On a drone's arm, the leads pass from a carbon tube up into the motor mount. This piece protects them at the edges and sets the mount's angle on the tube while the mount is clamped.
- Datum: the mount's floor, with the tube's axis 14.5 mm below it.
- The mount has a slot 26 x 12 mm, long side along the tube and its middle 8 mm inboard of the motor's axis, with a recess 29 x 15 mm, 1 mm deep, at its top.
- The tube is 25 mm outside and 21 mm inside, with a matching 26 x 12 mm slot.
- A connector of 15.6 x 8.3 mm must pass through.
- The mount may turn no more than 3° on the tube before clamping. The clamp carries the flight loads.
- Nothing may stand above the floor.
- Salt spray; 480 a year.

A thin-walled oval sleeve with a flange does both jobs. It is printed in PA12 powder: nylon is kind to cable insulation, and no mould is needed.

The sleeve is 25.6 x 11.6 mm outside, so it has 0.2 mm of play on each side in both slots. Taken the same way, 0.4 mm at about 11 mm from the tube's axis is 2° of turn. The bore is 23 x 9 mm, which passes the connector with 0.35 mm on each long side and leaves a 1.3 mm wall.

It is 6 mm long. At the slot's long edges the tube's inner surface lies 5.9 mm below the floor, so the sleeve just covers the cut carbon there. The 1 mm flange fills the recess flush and stops the sleeve from dropping into the tube. A 0.4 mm chamfer at the lower end leads it in, and adhesive holds it in the mount.

The model, in CadQuery:

```python
"""Cable bush. Lines the cable way, and clocks the mount on its tube. The mount's floor lies at z = 0, and the motor's axis at x = 0."""

import cadquery as cq

BUSH_X, BUSH_SLOT, BUSH_FLANGE, BUSH_WALL, BUSH_L = -8, (26, 12), (29, 15), 1.5, 6  # its bore passes an XT60 plug


def bush_plan(size, inset=0):
    return cq.Workplane("XY").center(BUSH_X, 0).slot2D(size[0] - 2 * inset, size[1] - 2 * inset)


bush = (
    bush_plan(BUSH_SLOT, 0.2).extrude(-BUSH_L)
    .faces("<Z").edges().chamfer(0.4)
    .union(bush_plan(BUSH_FLANGE, 0.2).extrude(-1))
    .cut(bush_plan(BUSH_SLOT, BUSH_WALL).extrude(-BUSH_L))
)

result = bush
```
